- This shaft joins a quadcopter's main gear to its propeller. Distances in mm from the outer face of the gear-side bearing, positive toward the propeller.
- Bearings: bore 3, at 0 to 2 and 25.4 to 27.4. The shaft must slide through both with the gear already on.
- Gear: acetal, bore 3.06, from 0 to −4.2, with a 0.4 × 45° chamfer at the −4.2 end. It rests on the first bearing's inner ring.
- Propeller: bore 3.06 from 29.9 to 42.7, with an inner flat 1.12 from the axis near its closed end. An M1.6 screw enters from the side opposite the flat, at 33.1, and reaches 1.1 past the axis.
- The pod's outer face is at −5.6; nothing may stand beyond it.
- Loads: 26 mNm and 2.1 N thrust toward the propeller, at 5,800 rpm.
- Outdoor use in dry weather. Make 200,000 a year.

Thrust tries to pull the shaft out through its bearings, so I give it a 5 mm head behind the gear. The head presses the gear's hub on the bearing, and the press fit carries torque only.

The shaft is cold headed from 3.1 mm stainless wire, which wastes little metal and resists damp. Under the head the full diameter stays and is knurled for the 3.06 mm gear bore. From 0.8 mm short of the first bearing it is ground to 2.99 mm, so it slides through both. Torsion in the plain shaft is only 5 MPa. The screw's cross hole raises that several times, still far below the steel's yield.

A flat 1.1 mm from the axis, over the last 5.5 mm, drives the propeller and lines up its screw hole. The M1.6 thread goes right through at 33.1 mm, clear of the flat, so the screw has about 2.6 mm of thread. The head is 1 mm high and ends 0.4 mm inside the pod's face.

The part in CadQuery (millimetres):

```python
"""Rotor shaft, along z. The brief's 0 is at z = 54.4, and the propeller is toward -z."""

import cadquery as cq

GEAR_HUB_TOP = 58.6
SHAFT_D, SHAFT_END, SHAFT_HEAD_D, SHAFT_HEAD_H = 3, 12, 5, 1
SHAFT_PLAY = 0.01
SEAT_D = 3.1
SEAT_FROM = 55.2
SHAFT_FLAT, FLAT_END = 1.1, 17.5  # clocks the propeller to its screw's hole
HUB_SCREW_Z = 21.3


def turned(points):
    """A solid of revolution about z, from (radius, height) points."""
    return cq.Workplane("XZ").polyline(points).close().revolve(360, (0, 0), (0, 1))


def shaft_profile():
    """The shaft as it is headed, from wire of its seat's diameter."""
    r, head, top = SEAT_D / 2, SHAFT_HEAD_D / 2, GEAR_HUB_TOP + SHAFT_HEAD_H
    return [(0, SHAFT_END), (r - 0.3, SHAFT_END), (r, SHAFT_END + 0.5), (r, GEAR_HUB_TOP - 0.2), (r + 0.2, GEAR_HUB_TOP),
            (head, GEAR_HUB_TOP), (head, top - 0.3), (head - 0.3, top), (0, top)]


def ring(bore, outside, height):
    return cq.Workplane("XY").circle(outside / 2).circle(bore / 2).extrude(height)


shaft = turned(shaft_profile())  # knurled under the head, in the gear

# ground for the bearings, as far as the gear's seat
shaft = shaft.cut(ring(SHAFT_D - SHAFT_PLAY, SHAFT_HEAD_D, SEAT_FROM - SHAFT_END).translate((0, 0, SHAFT_END)))

flat = (
    cq.Workplane("XY")
    .box(SHAFT_D, 1, FLAT_END, centered=(True, False, False))
    .translate((0, -SHAFT_FLAT - 1, 0))
)
shaft = shaft.cut(flat)

# M1.6 for the propeller's screw
screw_hole = cq.Workplane("XZ", origin=(0, 0, HUB_SCREW_Z)).circle(0.8).extrude(SHAFT_D, both=True)
shaft = shaft.cut(screw_hole)

result = shaft
```
